Boxes ride on this tray while the robot drives. A fork in front pushes them on and pulls them off with up to 300 N. It pulls at the box's rear wall, 136 mm above the tray. Eight trays a robot, 4,000 a year.

Datum: the tray's upper face, above the middle of its cross tube; x toward the fork. A box weighs up to 30 kg. Its base is 570 x 370 mm, its rim, near the top, 600 x 400 mm. The stored base lies from x = -418 to 152. Two ribs support the tray at y = ±170, from x = -412 to 185, and can follow its shape.

The robot brakes at 0.8 m/s², harder in an emergency, and the box must stay put without any moving latch. As the fork turns, its corners sweep a circle of radius 462 mm about x = 637, y = 0, just above and below tray level. Boxes may arrive a little off centre.

A box needs a stop behind it and something in front that holds it but lets it pass when pulled. I bend both from one 1.5 mm DC01 sheet. That is thick enough because the box's side walls stand only 15 mm outside the ribs.

The rear lip is 35 mm high. In front, two humps rise 7 mm at 20 degrees. The box's front edge carries about half its weight, so without any friction they hold it up to half of 9.81 × tan 20°, or 1.8 m/s². The fork pulls 136 mm up, which brings about 71% of the 294 N weight onto the front edge. Pulling the box over the humps then takes 0.71 × 294 × tan(20° + 26.6°) + 0.29 × 294 × 0.5, or about 265 N, even at a friction of 0.5, within the fork's 300 N.

The humps reach x = 190. In the middle, the fork's corner comes to x = 175 and would strike a full-width hump. So they lie only at y = 135 to 210, where the corner passes about 6 mm away. Their front edges bend down 6 mm, so an arriving box slides up.

The side lips are 16 mm high and open from 411 mm at the rear to 449 mm in front, which steers a box to within about 20 mm of the centre.

The part in CadQuery (millimetres):

```python
"""Tray."""

import math
import cadquery as cq

SIDES = (-1, 1)  # near, far


def polar(r, angle, u=0, v=0):
    return u + r * math.cos(math.radians(angle)), v + r * math.sin(math.radians(angle))


TRAY_X = (-424, 152.5)
TRAY_HALF = (207, 226)
TRAY_T = 1.5
TRAY_LIP = 16
TRAY_STOP = 35
RAMP_H, RAMP_ANGLE, RAMP_Y = 7, 20, (135, 210)  # two humps keep a tote on its tray in an emergency stop; the fork slews between them
TRAY_LEAD = 6
TRAY_BEND = 2
UP = (0, 0, 1)


def bent_lip(root, angle, t, r, *legs):
    """The section of a lip that leaves a sheet's upper face at root, heading that angle in plan. Each leg is a bend (upward if positive) and the straight after it."""
    out = cq.Vector(*polar(1, angle))
    faces = []
    for below in (0, t):
        tip, slope = (0, -below), 0
        points = [tip]
        for bend, straight in legs:
            radius = r + (below if bend > 0 else t - below)
            side = math.copysign(90, bend)
            centre = polar(radius, slope + side, *tip)
            middle = polar(radius, slope - side + bend / 2, *centre)
            end = polar(radius, slope - side + bend, *centre)
            slope += bend
            tip = polar(straight, slope, *end)
            points += [middle, end, tip]
        faces.append(points)
    upper, lower = faces[0], faces[1][::-1]

    section = cq.Workplane(cq.Plane(root, out, out.cross(cq.Vector(*UP)))).moveTo(*upper[0])
    for middle, end, tip in zip(upper[1::3], upper[2::3], upper[3::3]):
        section = section.threePointArc(middle, end).lineTo(*tip)
    section = section.lineTo(*lower[0])
    for end, middle, start in zip(lower[1::3], lower[2::3], lower[3::3]):
        section = section.lineTo(*end).threePointArc(middle, start)
    return section.close()


t, r = TRAY_T, TRAY_BEND
rear, front = TRAY_X[0] + r + t, TRAY_X[1]
narrow, wide = (half - r - t for half in TRAY_HALF)
flare, (run, rise) = math.degrees(math.atan2(wide - narrow, front - rear)), polar(1, RAMP_ANGLE)
up, down = (RAMP_H - (2 * r + t) * (1 - run)) / rise, (TRAY_LEAD - (r + t) * (1 - run)) / rise

tray = (
    cq.Workplane("XY")
    .polyline([(rear, -narrow), (front, -wide), (front, wide), (rear, narrow)])
    .close()
    .extrude(-t)
)
tray = tray.union(bent_lip((rear, 0, 0), 180, t, r, (90, TRAY_STOP - r)).extrude(narrow - 8.5, both=True))  # rear stop
for s in SIDES:
    lip = bent_lip(((rear + front) / 2, s * (narrow + wide) / 2, 0), s * (90 + flare), t, r, (90, TRAY_LIP - r))
    ramp = bent_lip((front, s * sum(RAMP_Y) / 2, 0), 0, t, r, (RAMP_ANGLE, up), (-2 * RAMP_ANGLE, down))
    tray = tray.union(lip.extrude((front - rear) / 2 - 10, both=True))
    tray = tray.union(ramp.extrude((RAMP_Y[1] - RAMP_Y[0]) / 2, both=True))

result = tray
```
